- Main body and hand grip of a 220 V hand tool; it carries the motor. 5,000 a year.
- Datum: front mouth, z = 0, rearward positive; x toward the thumb.
- Motor: 42 mm across with a flat at x = 18, from z = 18 to 85. The start switch sits in front of it, and its leads run back along the flat. Its rear has a 16 mm boss, M3 holes at (−9, 9) and (9, −9), an earth screw at (−13, −1) and tabs at x = 15.5, y = ±3. Its fan needs outside air from the front, flowing out to the rear.
- Front collar: 46 mm across, enters 2.5 mm.
- Start button: 8 × 6.5 mm, at z = 11, top 28.2 mm from the axis. A flat bench must not press it.
- Circuit board: 1.6 mm thick, front face at z = 101.4, holes of 4.8 mm at y = ±15. Tapping screws of 2.9 mm come in there from the rear.
- Rear cap: socket 46.1 mm wide, reaching to z = 100.3.
- A 3 mm pin must reach the shaft at z = 11, 235 degrees from x.
- No more than 60 mm across.

The motor slides in from the front and the wiring is done from the rear, so the housing is one tube with a bulkhead between. It is injection moulded in flame-retardant ABS, because live parts lie inside.

- The bore tapers 1 degree, from 46.3 mm at the mouth to 43.3 mm at the bulkhead, so the core draws and the motor still passes.
- The 2.2 mm bulkhead takes the boss and two screws. Its two windows pass leads, earth and air.
- Two posts end in 4.6 mm dowels, which locate board and cap and take the screws.
- A dished rim stands 0.2 mm above the button. It and the six air slots need slides in the mould.
- 120 grip ribs, 0.3 mm high, run lengthwise, so they need no slides.
- The 3.2 mm pin hole is drilled afterwards, as it runs at an angle to both slides.

Across the rim the body measures 54.1 mm.

The model, in FreeCAD:

```python
"""Housing."""

import FreeCAD as App
import Part
from FreeCAD import Vector
from math import cos, radians, sin, tan

DRAFT, CORE_DRAFT = 0.6, 1
WALL, ROOT = 2.2, 0.6
BAND_R, BAND_END, BAND_CHAMFER = 25.7, 22.5, 2
GRIP_R, SEAM = 25.4, 97
RIBS, RIB_H, RIB_DRAFT = 120, 0.3, 0.7
PAD_W, PAD_H = 31, 1
BORE_R = 23.15
REAR_BORE_R, LIP_R, LIP_H = 21.5, 22.95, 3
POST_CIRCLE, POST_D, POST_PILOT, DOWEL_D, DOWEL_L = 15, 6.4, 2.3, 4.6, 2.6
LEAD_WINDOW, EARTH_WINDOW = (7, 13), (12, 8.5)
INLETS, INLET_W, INLET_L, INLET_PITCH = 6, 1.6, 11, 3.6
LOCK_D, LOCK_Z, LOCK_ANGLE = 3.2, 11, 235  # for a 3 mm pin that holds the spindle
MOTOR_FLAT = 18
MOTOR_FACE = 18
MOTOR_L = 67
BOSS_R = 8
MOTOR_SCREWS, EARTH_AT, LEAD_X = [(-9, 9), (9, -9)], (-13, -1), 15.5
BULKHEAD = MOTOR_FACE + MOTOR_L
BOARD_T = 1.6
BOARD_BACK = SEAM + 6
BUTTON_Z = 11
BUTTON_L = 8
BUTTON_W = 6.5
BUTTON_TOP = 28.2
BUTTON_FIT = 0.2
RIM_BASE, RIM_TOP, RIM_DISH, RIM_SINK, RIM_LAND, RIM_DRAFT = 24.5, BUTTON_TOP + 0.2, 2, 0.8, 1, 15


def lean(length, angle=DRAFT):
    return length * tan(radians(angle))


def polar(r, angle):
    return r * cos(radians(angle)), r * sin(radians(angle))


def turned(points):
    """A solid of revolution about Z from (radius, z) corners."""
    corners = [Vector(r, 0, z) for r, z in points]
    section = Part.Face(Part.makePolygon(corners + corners[:1]))
    return section.revolve(Vector(0, 0, 0), Vector(0, 0, 1), 360)


def peg(d, start, end, angle=DRAFT, edge=0):
    """A drafted round along Z, d across at start, narrowing toward end, where its edge may be rounded."""
    length = abs(end - start)
    body = Part.makeCone(d / 2, d / 2 - lean(length, angle), length, Vector(0, 0, start), Vector(0, 0, end - start))
    if edge:
        body = body.makeFillet(edge, [e for e in body.Edges if abs(e.CenterOfMass.z - end) < 1e-4])
    return body


def pad(profile, length):
    """The low ridge on the button's side: a strip of the turned profile."""
    low, high = PAD_W / 2, PAD_W / 2 - lean(length)
    outline = Part.makePolygon([Vector(0, -low, 0), Vector(0, low, 0), Vector(0, high, length),
                                Vector(0, -high, length), Vector(0, -low, 0)])
    strip = Part.Face(outline).extrude(Vector(2 * BAND_R, 0, 0))
    return strip.common(turned(profile).rotated(Vector(0, 0, 0), Vector(0, 0, 1), 180))


def housing_bore():
    return peg(2 * BORE_R, 0, BULKHEAD, CORE_DRAFT, ROOT)


def grip_section(r, z):
    """Round ribs that run into round grooves."""
    pitch, flank = 360 / RIBS, r - RIB_H / 2
    half = pitch / 4

    def at(radius, angle):
        return Vector(*polar(radius, angle), z)

    edges = []
    for a in (k * pitch for k in range(RIBS)):
        edges.append(Part.Arc(at(flank, a - half), at(r, a), at(flank, a + half)).toShape())
        edges.append(Part.Arc(at(flank, a + half), at(r - RIB_H, a + pitch / 2), at(flank, a + pitch - half)).toShape())
    return Part.Wire(edges)


def slot(centre, across, length, width):
    """The outline of a slot that is long in Z; across: the unit vector of its width."""
    side, tip = across * (width / 2), Vector(0, 0, length / 2)
    up = Vector(0, 0, (length - width) / 2)
    a, b = centre + side - up, centre + side + up
    c, d = centre - side + up, centre - side - up
    return Part.Wire([
        Part.LineSegment(a, b).toShape(),
        Part.Arc(b, centre + tip, c).toShape(),
        Part.LineSegment(c, d).toShape(),
        Part.Arc(d, centre - tip, a).toShape(),
    ])


def button_outline(x, wider=0):
    return slot(Vector(x, 0, BUTTON_Z), Vector(0, 1, 0), BUTTON_L + 2 * wider, BUTTON_W + 2 * wider)


def air_inlets(reach=12):
    """Slots in the underside of the front band, clear of the thumb"""
    inlets = []
    wider = 2 * lean(reach)
    for k in range(INLETS):
        x = (k - (INLETS - 1) / 2) * INLET_PITCH
        inner = slot(Vector(x, -MOTOR_FLAT, BUTTON_Z), Vector(1, 0, 0), INLET_L, INLET_W)
        outer = slot(Vector(x, -MOTOR_FLAT - reach, BUTTON_Z), Vector(1, 0, 0), INLET_L + wider, INLET_W + wider)
        inlets.append(Part.makeLoft([inner, outer], True, True))
    return inlets


def lock_hole():
    """The way of a pin into the spindle's cross hole, for changing the head"""
    return Part.makeCylinder(LOCK_D / 2, 2 * BAND_R, Vector(0, 0, LOCK_Z), Vector(*polar(1, LOCK_ANGLE), 0))


def window(size, x, y, radius):
    """A cutter with rounded corners through the bulkhead, centred on x, y."""
    box = Part.makeBox(size[0], size[1], WALL, Vector(x - size[0] / 2, y - size[1] / 2, BULKHEAD))
    return box.makeFillet(radius, [e for e in box.Edges if e.BoundBox.ZLength > WALL / 2])


def housing_blank():
    """As moulded."""
    back, post_top = BULKHEAD + WALL, BOARD_BACK - BOARD_T
    band_end_r, lip_top = BAND_R - lean(BAND_END - BAND_CHAMFER), SEAM + LIP_H
    housing = turned([(0, 0), (BAND_R - BAND_CHAMFER, 0), (BAND_R, BAND_CHAMFER), (band_end_r, BAND_END), (0, BAND_END)])
    housing = housing.fuse(pad([(0, 0), (BAND_R + PAD_H - BAND_CHAMFER, 0), (BAND_R + PAD_H, BAND_CHAMFER),
                                (BAND_R + PAD_H - lean(BAND_END, CORE_DRAFT), BAND_END - PAD_H),
                                (band_end_r - 0.1, BAND_END), (0, BAND_END)], BAND_END)).removeSplitter()
    grip = Part.makeLoft([grip_section(GRIP_R - lean(z - BAND_END, RIB_DRAFT), z) for z in (BAND_END, SEAM)], True, True)
    housing = housing.fuse(grip).removeSplitter()
    housing = housing.fuse(peg(2 * LIP_R, SEAM, lip_top)).removeSplitter()

    # a dished rim guides the button and stands above it, so that the bench can't press it
    rim = Part.makeLoft([button_outline(RIM_BASE, RIM_DISH + RIM_LAND + lean(RIM_TOP - RIM_BASE, RIM_DRAFT)),
                         button_outline(RIM_TOP, RIM_DISH + RIM_LAND)], True, True)
    housing = housing.fuse(rim).removeSplitter()
    housing = housing.cut(Part.Face(button_outline(MOTOR_FLAT, BUTTON_FIT / 2)).extrude(Vector(BAND_R, 0, 0)))
    dish = Part.makeLoft([button_outline(RIM_TOP - RIM_SINK, BUTTON_FIT / 2),
                          button_outline(RIM_TOP, BUTTON_FIT / 2 + RIM_DISH)], True, True)
    housing = housing.cut(dish)
    housing = housing.cut(housing_bore())
    housing = housing.cut(peg(2 * (REAR_BORE_R + lean(lip_top - back, CORE_DRAFT)), lip_top, back, CORE_DRAFT, ROOT))

    # posts for the cap's screws; their dowels locate board and cap
    for y in (POST_CIRCLE, -POST_CIRCLE):
        at = Vector(0, y, 0)
        post = peg(POST_D + 2 * lean(post_top - back), back, post_top)
        post = post.fuse(peg(DOWEL_D, post_top, post_top + DOWEL_L, edge=0.4))
        housing = housing.fuse(post.translated(at)).removeSplitter()
        housing = housing.cut(peg(POST_PILOT + 0.1, post_top + DOWEL_L, back + 3).translated(at))

    # the bulkhead takes the motor's rear boss and screws, and passes the leads and the cooling air
    openings = [Part.makeCylinder(BOSS_R + 0.1, WALL, Vector(0, 0, BULKHEAD))]
    openings += [Part.makeCylinder(3.4 / 2, WALL, Vector(x, y, BULKHEAD)) for x, y in MOTOR_SCREWS]
    openings.append(window(LEAD_WINDOW, LEAD_X + 1.5, 0, 2))
    openings.append(window(EARTH_WINDOW, EARTH_AT[0] - 2, EARTH_AT[1], 3))
    for opening in openings + air_inlets():
        housing = housing.cut(opening)
    return housing


result = housing_blank().cut(lock_hole())
Part.show(result)
```
